A tugger's bumper is a folded steel band, 4 mm thick and 46 mm high. It needs an inner stiffener that also ties it to the frame.

Datum: the centre of the band's inner front face, at its lower edge; y backwards, z up.

- The front is flat to x ±84. From there the cheeks run back at 31° to the direction across the vehicle.
- Two frame lugs with M6 threads at x ±186, y 74 have their tops at z 35.4, and carry 1.6 mm packing washers.
- The frame's side plates have inner faces at x ±202.
- A scanner head, 58 mm in diameter at this height, is centred at x 0, y 49. Keep 5 mm clear of it.
- The tyres can push the bumper against an obstacle with up to 700 N.
- The band's folds vary by about a millimetre.
- Make 240 a year.

A flat plate lying across the band resists the push in its stiffest direction. I laser-cut it from 4 mm S235, which welds to the band without preparation.

Following the whole inner face would make the fit depend on every fold. The edge therefore stands 2 mm back, and only six tabs, 25 mm long, reach the band: two at the front and two on each cheek. They are also where the welds go.

Between the cheeks the ledge is only 12 mm wide. Its inner edge is 14 mm behind the band's inner face, which leaves about 6 mm to the scanner head. At both ends it widens into an ear for the M6 screw. The 7 mm hole gives the bumper some room to settle on the welded frame, and each ear stops 1 mm from the side plate.

The part in build123d (millimetres):

```python
"""Bumper ledge. Stiffens the bumper from inside, and is welded to it at its tabs.

The origin lies 804 behind the brief's datum and 37 above it, at the ledge's underside; y runs backwards and z up, as there.
"""

from build123d import *

HALF_W = 210
SKIN = 2
BUMPER_T = 4
BUMPER_BACK, BUMPER_SIDE, BUMPER_Y, BUMPER_HALF = 628, 732, 808, 85
LEDGE_W = 14
LEDGE_EAR = 11
LEDGE_SCREW = (186, -730)
STITCH, STITCH_GAP, STITCH_AT = 25, 2, (-45, 45, 110)  # weld tabs, from the bumper's front corner
SHIM_T = 1
RAIL_T = 5
COVER_PLAY = 1
RAIL_FACE = HALF_W - SKIN - COVER_PLAY  # outer face of the frame's side plates
RAIL_X = RAIL_FACE - RAIL_T
COARSE = {4: 4.8, 5: 5.8, 6: 7}  # ISO 273, coarse: for what is screwed to the welded frame


def outline(*corners, r=0):
    """A polygon with its corners rounded by r, or by a radius of their own: (x, y, radius)."""
    with BuildSketch() as sketch:
        Polygon(*[c[:2] for c in corners], align=None)
        for x, y, *own in corners:
            if radius := own[0] if own else r:
                fillet(sketch.vertices().sort_by_distance((x, y, 0))[0], radius)
    return sketch.sketch


def box_outline(x0, y0, x1, y1, r=0):
    return outline((x0, y0), (x1, y0), (x1, y1), (x0, y1), r=r)


def mirrored(*half):
    """The corners of a symmetric outline, from those of its right half."""
    return [*half, *[(-x, *rest) for x, *rest in reversed(half)]]


def beside(line, by):
    """The corners of the line that runs to the left of this one."""
    points = [Vector(p) for p in line]
    lefts = [Vector(a.Y - b.Y, b.X - a.X).normalized() for a, b in zip(points, points[1:])]
    moved = [p + (a + b) * (by / (1 + a.dot(b))) for p, a, b in zip(points, [lefts[0], *lefts], [*lefts, lefts[-1]])]
    return [(p.X, p.Y) for p in moved]


def holes(plane, points, d, depth, both=False):
    """Round holes from a plane, along its normal."""
    with BuildSketch() as circles:
        with Locations(*points):
            Circle(d / 2)
    extrude(plane * circles.sketch, amount=depth, both=both, mode=Mode.SUBTRACT)


BUMPER_X = RAIL_FACE + SHIM_T + BUMPER_T
BUMPER_LINE = [(-BUMPER_X, -BUMPER_BACK), (-BUMPER_X, -BUMPER_SIDE), (-BUMPER_HALF, -BUMPER_Y), (BUMPER_HALF, -BUMPER_Y), (BUMPER_X, -BUMPER_SIDE),
    (BUMPER_X, -BUMPER_BACK)]
BUMPER_CHEEK = Vector(BUMPER_X - BUMPER_HALF, BUMPER_Y - BUMPER_SIDE)
BUMPER_PLANE = Plane((BUMPER_HALF, -BUMPER_Y, 0), BUMPER_CHEEK, (BUMPER_CHEEK.Y, -BUMPER_CHEEK.X, 0))

(x, y), slant = LEDGE_SCREW, BUMPER_CHEEK.Y / BUMPER_CHEEK.X
front, inner = (beside(BUMPER_LINE, BUMPER_T + by)[3] for by in (STITCH_GAP, LEDGE_W))
end, neck = RAIL_X - 1, x - LEDGE_EAR
ear = [(end, front[1] + (end - front[0]) * slant, 2), (end, y + LEDGE_EAR, 5), (neck, y + LEDGE_EAR, 8), (neck, inner[1] + (neck - inner[0]) * slant, 6)]
with BuildPart() as ledge:
    extrude(outline(*mirrored((*front, 6), *ear, (*inner, 10))), amount=BUMPER_T)
    for along in STITCH_AT:
        face = BUMPER_PLANE if along > 0 else Plane((BUMPER_HALF, -BUMPER_Y, 0), (1, 0, 0), (0, -1, 0))
        tab = box_outline(along - STITCH / 2, 0, along + STITCH / 2, BUMPER_T)
        extrude(face.offset(-BUMPER_T) * tab, amount=-2 * STITCH_GAP)
    holes(Plane.XY, [LEDGE_SCREW], COARSE[6], BUMPER_T)
    split(bisect_by=Plane.YZ)
    mirror(about=Plane.YZ)

result = ledge.part
```
